- Job: the hand knob that locks and frees a drone's folding arm by a quarter turn. 12,000 a year.
- Datum: the lock's axis and the top of the 2 mm deck; 0° points outward along the arm, where the knob points when shut.
- It turns a 5 mm shaft with two flats 3.8 apart, which ends 5 mm above the deck and has an M2.5 thread in its end.
- The deck has an arc slot, 2.4 wide on a 5.2 radius, its round ends centred at 161.5° and 288.5°. It must end the turn at 90°; the knob opens counter-clockwise, seen from above.
- A bought ball plunger, 5 x 6 mm with a 5.6 mm collar 1 mm high at its mouth, clicks into a deck hole 12.5 mm out at 0°. Its mouth stands 0.2 mm above the deck.
- Screw heads 1.65 mm high lie under the sweep, their edges no nearer the axis than 16.9 mm. Free radius: 31 mm.
- Worked outdoors with gloves; about 4 N at the tip must free it from the click, which holds 0.1 N m.

A knob with a keyed bore, a stop and a plunger seat is one shot in a mould, and 12,000 a year pay for it. Glass-filled nylon keeps the flats from rounding.

The tip sits 28 mm from the axis, so the 0.1 N m click yields to 0.1 / 0.028 = 3.6 N. A round boss, 13.2 mm across and 2 mm deep, rides on the deck and lifts the lever 0.35 mm clear of the screw heads. Under the boss an arc-shaped key, 2 mm wide and 1.7 deep, runs in the deck's slot and stops the turn. The flats engage over 5 mm, the shaft's full height above the deck, and a sunk well takes the M2.5 screw's head.

The plunger presses into a 4.95 mm bore until its collar seats, which sets its height. The grip is 13 mm high with finger ribs for gloves. Pockets from above leave its side walls about 1.7 mm thick. The pockets before and behind the plunger stand 1.6 mm from its bore. Beside such walls a base as high as the plunger's bore, 4.4 mm, and a solid boss, about 4.6 mm thick round the shaft, would sink or hold voids. So the base is 2 mm thick, with the finger ribs carried down to it, and a groove from below, 1.3 mm wide and 2 mm deep on a 4.5 mm radius, parts the boss into walls of 1.3 to 1.9 mm, all round except at the key. There the boss is thinned from above instead: a slot in the rear pocket's floor, 2 mm deep and from 4.3 to 5.3 mm behind the axis, leaves 2 mm over the key. It keeps 1 mm to the boss's edge at its corners; a slot out to 6 mm would leave 0.3 mm. The corners round the screw's seat stay thickest, about 3.5 mm, so the gate is on the base's edge abreast of the axis, where it packs them best.

The model, in build123d:

```python
"""Lock knob. It rides on a round boss, clear of the screw heads. Shut, its plunger holds it with 0.1 N m, which is 4 N at its tip.
z = 0 is the lever's underside, 2 mm above the deck."""

import math
from build123d import *

DRAFT = 0.6
LOCK_SHAFT = 5
LOCK_FLATS = 3.8
LOCK_KEY_R, LOCK_KEY_W, LOCK_KEY_ARC = 5.2, 2, (160, 200)
CLICK_R = 12.5
CLICK_D = 5
CLICK_L = 6
CLICK_GAP = 0.2
KNOB_BACK, KNOB_FRONT, KNOB_H, KNOB_LIFT, KNOB_SEAT, KNOB_KEY = 10, 28, 13, 2, 5.5, 3
UP = (Align.CENTER, Align.CENTER, Align.MIN)
Z = Vector(0, 0, 1)
SUB, CUT_TO = Mode.SUBTRACT, Mode.INTERSECT


def lean(height, angle=DRAFT):
    return height * math.tan(math.radians(angle))


def aim(at, along):
    """A place whose z axis points along a direction."""
    return Plane(origin=at, z_dir=along).location


def outline(points, radius=0, plane=Plane.XY):
    """A polygon on a plane, its corners rounded."""
    area = sum(a[0] * b[1] - a[1] * b[0] for a, b in zip(points, [*points[1:], points[0]]))
    with BuildSketch(plane) as sketch:
        Polygon(*(points if area > 0 else points[::-1]), align=None)
        if radius:
            fillet(sketch.vertices(), radius)
    return sketch.sketch


def mirrored(half):
    """A whole outline from the half of it that has y > 0."""
    return [*half, *[(x, -y) for x, y in reversed(half)]]


def drafted(x0, x1, y0, y1, z0, z1, angle=DRAFT, radius=0, mode=Mode.ADD):
    """A block that narrows from z0 toward z1."""
    base = outline([(x0, y0), (x1, y0), (x1, y1), (x0, y1)], radius, Plane.XY.offset(z0))
    extrude(base, abs(z1 - z0), dir=(0, 0, math.copysign(1, z1 - z0)), taper=angle, mode=mode)


def pegs(places, d, z0, z1, angle=0, mode=Mode.ADD):
    """Round posts or holes, d across at z0, that narrow toward z1."""
    with Locations(*[aim((x, y, z0), (0, 0, z1 - z0)) for x, y in places]):
        if angle:
            Cone(d / 2, d / 2 - lean(abs(z1 - z0), angle), abs(z1 - z0), align=UP, mode=mode)
        else:
            Cylinder(d / 2, abs(z1 - z0), align=UP, mode=mode)


CLICK_SEAT = CLICK_GAP + 1 - KNOB_LIFT  # the plunger's collar bears here

with BuildPart() as knob:
    extrude(outline(mirrored([(-KNOB_BACK, 4.6), (-4, 6.8), (KNOB_FRONT, 8.4)])), 2, dir=Z, taper=2)
    drafted(-KNOB_BACK + 0.4, KNOB_FRONT - 0.4, -4.2, 4.2, 0, KNOB_H, 1, 1.5)
    pegs([(0, 0)], 13.2, 0, -KNOB_LIFT, 2)
    with BuildPart(mode=SUB):  # a groove thins the boss from below, all round except at the key
        pegs([(0, 0)], 10.3, -KNOB_LIFT, 0, 1)
        pegs([(0, 0)], 7.8, 0, -KNOB_LIFT, 1, SUB)
        drafted(-7, -3, -6, 6, 0, -KNOB_LIFT, 1, mode=SUB)
    for x in range(-6, KNOB_FRONT - 2, 5):  # finger ribs
        drafted(x - 0.8, x + 0.8, -4.9, 4.9, 1.6, KNOB_H - 1, 1)
    for x0, x1, floor in ((-8, -4, 2), (4.4, 8.6, 2), (10, 15, KNOB_SEAT + 0.5), (16.4, 25.8, 2)):
        drafted(x0, x1, -2.5, 2.5, KNOB_H, floor, 1, mode=SUB)
    drafted(-5.3, -4.3, -2, 2, 3, 0, 1, mode=SUB)  # a slot in the rear pocket's floor thins the boss over the key
    pegs([(CLICK_R, 0)], CLICK_D + 2.6, 0, CLICK_SEAT, 2)
    pegs([(CLICK_R, 0)], CLICK_D - 0.05, CLICK_SEAT, CLICK_SEAT + CLICK_L - 0.7, mode=SUB)
    pegs([(0, 0)], 5.2, KNOB_H, KNOB_SEAT, 1, SUB)
    pegs([(0, 0)], 2.7, KNOB_SEAT, 0, mode=SUB)
    with BuildSketch(Plane.XY.offset(-KNOB_LIFT)):
        Circle(LOCK_SHAFT / 2 + 0.02)
        Rectangle(LOCK_SHAFT + 1, LOCK_FLATS + 0.1, mode=CUT_TO)
    extrude(amount=KNOB_LIFT + KNOB_KEY, mode=SUB)
    with BuildSketch(Plane.XY.offset(-KNOB_LIFT)):
        SlotArc(Edge.make_circle(LOCK_KEY_R, start_angle=LOCK_KEY_ARC[0], end_angle=LOCK_KEY_ARC[1]), LOCK_KEY_W)
    extrude(amount=-1.7)

result = knob.part
```
